Close the cable end of a gauge with a cover that is joined to its sleeve on the bench and comes off the gauge with it. z = 0 is the connector's flange face; +y is the rear.

- **Sleeve:** 55 mm outside, 51 mm bore. Its edge is at z = −0.6 mm in front, falling at 55° behind the axis. Inside are grooves 52.4 mm across and 3 mm wide, with upper edges at z = −10.9 and −45.9 mm.
- **Connector, centred at y = 6.3 mm:** D-shaped shell 26.1 × 9.2 mm, 5.8 mm high, at least 3.5 mm of it proud; hexagon posts 4.75 mm across flats at x = ±16.65 mm.
- **Lamps:** 2.8 mm light guides at (8.3, −11.7), (16.5, −4.8) and (0, −6).
- **Buttons:** under (−8.3, −11.7) and (−16.5, −4.8), pressed with a 1.1 mm pin.
- **Main board:** radius 23.5 mm, ending at y = 15.8 mm, top at z = −7.4 mm.

Cable forces bypass the cover. IP30, 5 to 50 °C, 4,000 a year.

A slanted seam, a D-shaped window and snap hooks in one piece call for injection moulding, and 4,000 a year pays for the tool. PC-ABS is tough enough for hooks.

The top is at z = 2 mm, so 3.8 mm of the shell stays proud. Its wall is 1.5 mm, which leaves 0.5 mm over the connector's flange. A step rests on the sleeve, a lip centres the cap in the bore, and a 0.6 mm shadow gap hides small errors at the seam. Behind the slant an upright skirt clears the board. Skirt, rim and the inner face of the lip have 1° of draft, the inner faces of the hooks 0.9°.

Three hooks in front and one behind reach the grooves. They are 1.2 mm thick. The front ones bend 0.6 mm over 10.4 mm: 1.5 × 1.2 × 0.6 / 10.4² = 1% strain. Gaps in the lip free them. Their barbs need side jaws in the tool.

The window clears the shell by 0.4 mm and runs out into a 6.4 mm slot for the posts. The pinholes are 1.5 mm, too small for IP30's 2.5 mm probe.

The model, in FreeCAD:

```python
"""Cap."""

import math

import FreeCAD as App
import Part
from FreeCAD import Vector

ORIGIN, UP = Vector(0, 0, 0), Vector(0, 0, 1)
BODY_D = 55
BODY_H = 69
SLANT = 55
SEAM = 0.6  # shadow gap between sleeve and cap
SLEEVE_BORE = 51
CAP_T, CAP_WALL, CAP_EDGE, DRAFT = 2, 1.5, 0.5, 1
SKIRT_R, SKIRT_CORNER, BACK_R, BACK_Y = 25.5, 1.5, 55, 18
LIP_R, LIP_T, LIP_H, LIP_STUB, STEP_R = SLEEVE_BORE / 2 - 0.2, 0.9, 3, 0.8, 26.3  # the step sits on the sleeve
CEILING = CAP_T - CAP_WALL  # room over the connector's flange; takes up errors in its height over the sleeve
HOOK_ARC = 20
HOOK_GAP = 28
HOOK_T = 1.2
BARB, BARB_LAND, BARB_H = 0.6, 0.5, 2  # 30 deg lead-in, 1% strain, about 22 N to snap the cap on
FRONT_HOOKS, FRONT_DROP, REAR_HOOK, REAR_DROP = (195, 270, 345), 11, 90, 46  # angles, and the barbs' depths under the rim
POST_HOLE, WINDOW_PLAY = 6.4, 0.4
PINHOLE_D, BUTTONS = 1.5, [(-8.3, -11.7), (-16.5, -4.8)]  # zero, switch points
LAMP_D, LAMPS = 3, [(8.3, -11.7), (16.5, -4.8), (0, -6)]  # run, relay 1, relay 2
DSUB_Y = 6.3
DSUB_SPAN = 33.3
SHELL_L = 25.25
SHELL_W = 8.36
SHELL_R = 2.5
SHELL_SIDE = 10
SHELL_T = 0.4
BOARD_R = 23.5


def under_seam():
    """All that lies under the seam of sleeve and cap: level in front of the axis, slanting down behind it."""
    drop = BODY_D * math.tan(math.radians(SLANT))
    points = [(0, 0), (-BODY_D, 0), (-BODY_D, -drop), (BODY_D, -drop), (0, 0)]
    profile = Part.makePolygon([Vector(-BODY_D, y, z) for y, z in points])
    return Part.Face(profile).extrude(Vector(2 * BODY_D, 0, 0))


def skirt_form(inset, top):
    """The cap's upright rear body, round at the sides and shallow at the back, widening downward."""
    depth = BODY_D / 2 * math.tan(math.radians(SLANT))
    flare = depth * math.tan(math.radians(DRAFT))
    sides = Part.makeCone(SKIRT_R - inset + flare, SKIRT_R - inset, depth, Vector(0, 0, top - depth))
    sides = sides.rotated(ORIGIN, UP, 90)
    back = Part.makeCone(BACK_R - inset + flare, BACK_R - inset, depth, Vector(0, BACK_Y - BACK_R, top - depth))
    form = sides.common(back)
    corners = [e for e in form.Edges if not isinstance(e.Curve, Part.Circle)]
    return form.makeFillet(SKIRT_CORNER, corners)


def folded_rim():
    """The cap's plate with its step and lip: level in front, sheared down along the slant behind."""
    lean, inner = math.tan(math.radians(DRAFT)), LIP_R - LIP_T
    # rounded upper edge, tangent to the top and to the drafted side
    setback = CAP_EDGE * math.tan(math.radians((90 - DRAFT) / 2))
    center = Vector(BODY_D / 2 - CAP_T * lean - setback, 0, CAP_T - CAP_EDGE)
    start, middle, end = [
        center + Vector(CAP_EDGE * math.cos(math.radians(a)), 0, CAP_EDGE * math.sin(math.radians(a)))
        for a in (DRAFT, (90 + DRAFT) / 2, 90)
    ]
    points = [(0, CAP_T), (0, 0), (inner, 0), (inner + LIP_H * lean, -LIP_H), (LIP_R, -LIP_H), (LIP_R, -SEAM),
              (STEP_R, -SEAM), (STEP_R + SEAM / 2, 0), (BODY_D / 2, 0)]
    outline = Part.makePolygon([end] + [Vector(x, 0, z) for x, z in points] + [start])
    section = Part.Wire([Part.Arc(start, middle, end).toShape()] + outline.Edges)
    half = Part.Face(section).revolve(ORIGIN, UP, 180)
    shear = App.Matrix(1, 0, 0, 0,
                       0, 1, 0, 0,
                       0, -math.tan(math.radians(SLANT)), 1, 0,
                       0, 0, 0, 1)
    return half.rotated(ORIGIN, UP, 180).fuse(half.transformGeometry(shear))


def lip_gaps():
    """The room that frees the hooks from the lip."""
    board = Part.makeCylinder(BOARD_R, BODY_H, Vector(0, 0, -BODY_H))
    below = under_seam().translated(Vector(0, 0, -LIP_STUB))
    gaps = []
    for angle in (REAR_HOOK, *FRONT_HOOKS):
        a, b = [App.Rotation(UP, angle + side * HOOK_GAP / 2).multVec(Vector(BODY_D, 0, 0)) for side in (-1, 1)]
        wedge = Part.Face(Part.makePolygon([ORIGIN, a, b, ORIGIN])).extrude(Vector(0, 0, -BODY_H))
        gaps.extend(wedge.cut(board).common(below).Solids)
    return Part.Compound(gaps)


def hook(angle, drop):
    """A tapered arm under the cap, whose barb catches in a groove of the sleeve."""
    rise, tip = FRONT_DROP + CAP_T, SLEEVE_BORE / 2 + BARB
    points = [(LIP_R - HOOK_T, rise), (LIP_R - HOOK_T + rise * math.tan(math.radians(DRAFT)), -BARB_H), (LIP_R, -BARB_H),
              (tip, -BARB_LAND), (tip, 0), (LIP_R, 0), (LIP_R, rise), (LIP_R - HOOK_T, rise)]
    profile = Part.makePolygon([Vector(x, 0, z - drop) for x, z in points])
    arm = Part.Face(profile).revolve(ORIGIN, UP, HOOK_ARC)
    arm = arm.rotated(ORIGIN, UP, angle - HOOK_ARC / 2)
    return arm.common(under_seam().translated(Vector(0, 0, CAP_T / 4)))


def d_outline(grow):
    """The inside of the connector's shell, grown all round."""
    # trapezoid through the centres of the corner arcs
    y = SHELL_W / 2 - SHELL_R
    long_x = SHELL_L / 2 - SHELL_R
    short_x = long_x - 2 * y * math.tan(math.radians(SHELL_SIDE))
    points = [(-short_x, -y), (short_x, -y), (long_x, y), (-long_x, y), (-short_x, -y)]
    centers = Part.makePolygon([Vector(px, py, 0) for px, py in points])
    return Part.Face(centers.makeOffset2D(SHELL_R + grow))


def slot_outline(span, width):
    """A slot along x with round ends, centred on the origin."""
    x, r = span / 2, width / 2
    return Part.Face(Part.Wire([
        Part.LineSegment(Vector(-x, -r, 0), Vector(x, -r, 0)).toShape(),
        Part.Arc(Vector(x, -r, 0), Vector(x + r, 0, 0), Vector(x, r, 0)).toShape(),
        Part.LineSegment(Vector(x, r, 0), Vector(-x, r, 0)).toShape(),
        Part.Arc(Vector(-x, r, 0), Vector(-x - r, 0, 0), Vector(-x, -r, 0)).toShape(),
    ]))


cap = skirt_form(0, CAP_T)
top_face = max(cap.Faces, key=lambda f: f.CenterOfMass.z)
cap = cap.makeFillet(CAP_EDGE, top_face.Edges)
cap = cap.cut(under_seam().translated(Vector(0, 0, CAP_T / 2)))
cap = cap.common(Part.makeBox(2 * BODY_D, BODY_D, 2 * BODY_H, Vector(-BODY_D, 0, -BODY_H)))
cap = cap.fuse(folded_rim()).removeSplitter()
cap = cap.cut(lip_gaps())
cap = cap.cut(skirt_form(CAP_WALL, CEILING))
hooks = [hook(REAR_HOOK, REAR_DROP)] + [hook(angle, FRONT_DROP) for angle in FRONT_HOOKS]
cap = cap.fuse(hooks).removeSplitter()

for outline in (d_outline(SHELL_T + WINDOW_PLAY), slot_outline(DSUB_SPAN, POST_HOLE)):
    cap = cap.cut(outline.translated(Vector(0, DSUB_Y, 0)).extrude(Vector(0, 0, CAP_T)))
holes = [Part.makeCylinder(LAMP_D / 2, CAP_T, Vector(x, y, 0)) for x, y in LAMPS]
holes += [Part.makeCylinder(PINHOLE_D / 2, CAP_T, Vector(x, y, 0)) for x, y in BUTTONS]
cap = cap.cut(holes)

result = cap
Part.show(result)
```
